A closed-loop stepper reads its angle from a small magnet that turns with the shaft. This part holds the magnet on the rear shaft end. Distances run from that end, positive away from the motor.
- Shaft: 4.98 mm diameter, stainless steel.
- Magnet: 6 mm across, 2.5 thick, magnetised across its diameter. Its outer face must lie at +3.5 mm.
- The sensor board's face is at +6.3 mm.
- A fixed plate lies at -6.5 mm and must not be touched.
- The joint to the shaft is made first, the magnet's after it.
- The field must reach the sensor undisturbed.
- 1,200 rpm, in a warm case, with no load but its own.
- 2,000 a year.

Steel would draw the magnet's field round through the cup, so the part is brass, turned in two chuckings.

The positions fix the length. The magnet's pocket is 2.5 mm deep, level with the cup's end, and a 1 mm web separates it from the shaft: 2.5 + 1 = 3.5 mm. On the other side the shaft bore is 4.5 mm deep, which makes the cup 8 mm long and leaves 2 mm to the fixed plate.

Both bores leave room for adhesive. The shaft has 0.02 mm in its 5 mm bore, and the magnet 0.05 mm in its 6.05 mm pocket. A 3 mm hole through the web lets air out when the cup is pushed on to the wet shaft.

The outside is 8.5 mm, so the wall is still 1.2 mm round the magnet. Each mouth has a 0.3 mm lead-in.

The model, in CadQuery:

```python
"""Magnet cup. z = 0 is the magnet's end, at the brief's +3.5 mm; z runs toward the motor, so the shaft ends at z = 3.5."""

import cadquery as cq

LEAD_IN = 0.3  # chamfer at the mouth of seats and bores
SHAFT_D = 5
MAGNET_D, MAGNET_T, MAGNET_PLAY = 6, 2.5, 0.05
CUP_D, CUP_L, CUP_BORE_L, CUP_VENT = 8.5, 8, 4.5, 3

cup = (
    cq.Workplane("XY")
    .circle(CUP_D / 2)
    .circle(CUP_VENT / 2)
    .extrude(CUP_L)
    .faces(">Z")
    .workplane()
    .hole(SHAFT_D, CUP_BORE_L)
    .faces("<Z")
    .workplane()
    .hole(MAGNET_D + MAGNET_PLAY, MAGNET_T)
)
cup = cup.faces(">Z").edges(cq.selectors.RadiusNthSelector(0)).chamfer(LEAD_IN)
cup = cup.faces("<Z").edges(cq.selectors.RadiusNthSelector(0)).chamfer(LEAD_IN)

result = cup
```
